The cap of a machine's start and stop button, pressed with a gloved finger.

Datum: the end of the switch's stem; heights are along the push, positive toward the finger.

- Stem: 3.5 mm round, hard plastic, stands 3.5 mm out of the switch's body; the cap must hold on it without glue
- Switch: clicks at 2.6 N, travel 0.3 mm, about 4 N at its end
- Panel: inner face at 0.1, outer face at 3.1, then film to 3.9; it leans 6.4° to the push
- Hole: 13.8 mm at the panel's outer face, 13.9 mm at its inner face and in the film
- Cap goes in from behind and must not pull out through the front
- Easy to find by touch
- Wiped with 70% ethanol
- 1,000 a year

Holding on a stem without glue calls for a material that stretches, so the cap is moulded in a hard grade of TPU. Its socket is 3.3 mm wide on the 3.5 mm stem and grips it over 2.5 mm. A small ledge inside rests on the stem's end and passes the push on.

The cap is 13 mm across, which leaves about 0.4 mm all round in the hole. Its top is a dome of 15 mm radius with its crown at 5.5 mm, so it stands 1.6 mm above the film and the finger finds it.

A flange at the foot widens it to 15 mm. That is more than the hole, so the cap cannot be pulled out forwards. The flange starts 1.6 mm behind the panel, which leaves room for the panel's lean.

Walls of 1.2 mm and a separate, hollow socket keep the moulding fairly even. But the socket is 1.4 mm thick where it meets the 1.2 mm dome, so a faint ring is likely to sink into the top there. That mars only the look, not the push.

The model, in CadQuery:

```python
"""Run key."""

import cadquery as cq

RUN_KEY_D = 13
RUN_KEY_TOP = 5.5
KEY_FOOT = -2.5
STEM_D = 3.5
KEY_FIT = 0.2
KEY_FLANGE, KEY_NECK = 1, 7  # the flange keeps a key behind the bezel


def key_body(size, top, wall=0):
    """A domed cap, or the room inside it; z = 0 is the end of the switch's stem."""
    foot = cq.Workplane("XY", origin=(0, 0, KEY_FOOT))
    body = (
        foot.circle(size / 2 - wall + 0.1)
        .workplane(offset=top - KEY_FOOT)
        .circle(size / 2 - wall - 0.1)
        .loft()
    )
    dome = cq.Workplane("XY", origin=(0, 0, top - 15)).sphere(15 - wall)
    body = body.intersect(dome)
    if not wall:
        flange = (
            foot.circle(size / 2 + KEY_FLANGE)
            .workplane(offset=top - KEY_NECK - KEY_FOOT)
            .circle(size / 2 + KEY_FLANGE - 0.1)
            .loft()
        )
        body = body.union(flange)
    return body


size = RUN_KEY_D
top = RUN_KEY_TOP

bore = (STEM_D - KEY_FIT) / 2
socket = [(bore, KEY_FOOT), (2.6, KEY_FOOT), (2.72, top - 1), (0, top - 1), (0, top - 1.25), (1.3, top - 1.25), (1.35, 0), (bore, 0)]
stem_socket = cq.Workplane("XZ").polyline(socket).close().revolve(360, (0, 0, 0), (0, 1, 0))

result = key_body(size, top).cut(key_body(size, top, 1.2)).union(stem_socket)
```
